- Holds 96 capped tubes for a robot gripper: 8 × 12 places at 9 mm pitch, centred on the rack.
- Tubes are 7.6 mm in diameter and 43 mm tall over the cap. The cap is 8.4 mm wide and 6 mm high.
- The rack drops into a pocket 85.98 × 128.26 mm, 3 mm deep, with 3.2 mm corner radii.
- It must keep to the ANSI/SLAS 1-2004 footprint, 85.48 × 127.76 mm, ±0.25 mm.
- Each cap must stand within 0.5 mm of its nominal place, because the fingers pass between neighbours.
- Fingertips go down to 37 mm above the pocket's floor and grip the cap's side.
- Staff carry it by hand; room temperature varies by 10 K.
- One for each machine, 25 a year.

Cap position decides everything, so I add up the play. The foot is made at the standard's upper limit, 85.73 × 128.01 mm, and floats 0.125 mm each way in the pocket. Holes of 7.8 mm, 26 mm deep, let a tube shift by 0.1 mm and lean by another 0.2 × 17/26 = 0.13 mm at the cap's top. The sum is 0.36 mm, or 0.41 diagonally, inside 0.5. The standard allows nothing above that foot, so its tolerance is 0/−0.05 mm, measured after anodising; at its smallest it floats 0.15 mm each way, and the sums become 0.38 and 0.44 mm, still inside.

The block is 30 mm high with a 4 mm floor, so the caps' undersides are at 41 mm and the fingertips keep clear of the rack.

It is milled from 6061. Over the 99 mm between end rows, 10 K moves aluminium by 0.02 mm, and acetal by about 0.11. The 1.2 mm walls between holes also stay stiff. Above 15 mm the sides step in, so only the foot needs the close size. Anodising protects it from reagent.

The part in CadQuery (millimetres):

```python
"""Rack 96."""

import cadquery as cq

RACK_W = 85.48
RACK_L = 127.76
RACK_PLAY = 0.25
RACK96_FOOT = (15, 1.2)
RACK96_BORE = 7.8  # with the foot at the standard's upper limit, a cap stands within 0.41 mm of its place; between four caps in their nominal places, a fingertip 2.5 mm wide, set on the diagonal, has 0.9 mm to each side
RACK96 = ((8, 12, 9, 9), 30, 26)


def slab(w, l, z0, z1, r):
    """A block about the piece's axis, with upright corners of radius r."""
    return (
        cq.Workplane("XY", origin=(0, 0, z0))
        .box(w, l, z1 - z0, centered=(True, True, False))
        .edges("|Z")
        .fillet(r)
    )


(holes, high, deep), (foot, ledge) = RACK96, RACK96_FOOT
columns, rows, dx, dy = holes

bores = (
    cq.Workplane("XY", origin=(0, 0, high - deep))
    .rarray(dx, dy, columns, rows)
    .circle(RACK96_BORE / 2)
    .extrude(deep)
)

result = (
    slab(RACK_W + RACK_PLAY, RACK_L + RACK_PLAY, 0, foot, 3.2)
    .union(slab(RACK_W - 2 * ledge, RACK_L - 2 * ledge, foot, high, 3.2))
    .cut(bores)
)
```
